When our electric cylinder pulls, up to 7,800 N passes from a lock nut on the ball screw into the main bearings. The nut is too small to reach the bearing's inner ring, so we need a piece between them. It should also keep dust from the brake out of the bearings.

Take the rear face of the bearing's inner ring as datum. The ring has a 30 mm bore with a 0.8 mm chamfer, and its face reaches 40 mm. The bearing's seal, which stands still, lies outside that, 0.3 mm deeper. A hub inside the bearing ends 1 mm ahead of the datum and must not be touched. The screw carries an M15 x 1 thread here, and the nut bears on a face up to 21 mm in diameter.

Around the part is a fixed bore of 56 mm, and 8 mm behind the datum stands the brake's fixed face. The part turns with the screw at up to 3,350 rpm. 600 a year.

The nut presses near the middle and the bearing ring supports further out, so this washer is bent like a plate. That decides thickness and steel: 7 mm of quenched and tempered 42CrMo4. Across a diameter the moment is 7,800 / π x 8.6 = 21,400 N mm on a section modulus of 267 mm³, a mean of 80 MPa. Under the nut the pressure is 7,800 / 167 mm² = 47 MPa.

A boss 39 mm across and 1 mm high bears on the inner ring alone and holds the rim 1.3 mm off the seal. The rim is 55 mm, so it runs 0.5 mm from the fixed bore and leaves dust only a narrow way in. The brake's face stays 1 mm clear behind.

The 15.1 mm bore slips over the thread. The washer is turned from bar and faced on both sides, because faces out of parallel would bend the screw as the nut is tightened. It is tumbled to take off burrs.

The part in OpenSCAD (millimetres):

```openscad
// Clamp washer. Its boss presses on the inner ring; its rim runs close in the fixed bore and keeps the brake's dust off the bearings.

$fn = 96;

washer_d = 55;
washer_boss = 39;
washer_bore = 15.1;
washer_t = 7;
boss_h = 1;
bevel = 0.5;
eps = 0.01;

// A cylinder on the z axis from z to end, with its rims chamfered by size.
module beveled_round(d, z, end, size) {
    translate([0, 0, z])
        rotate_extrude()
            polygon([
                [0, 0],
                [d / 2 - size, 0],
                [d / 2, size],
                [d / 2, end - z - size],
                [d / 2 - size, end - z],
                [0, end - z]
            ]);
}

difference() {
    union() {
        cylinder(d = washer_boss, h = boss_h + eps);
        beveled_round(washer_d, boss_h, washer_t, bevel);
    }
    translate([0, 0, -eps])
        cylinder(d = washer_bore, h = washer_t + 2 * eps);
}
```
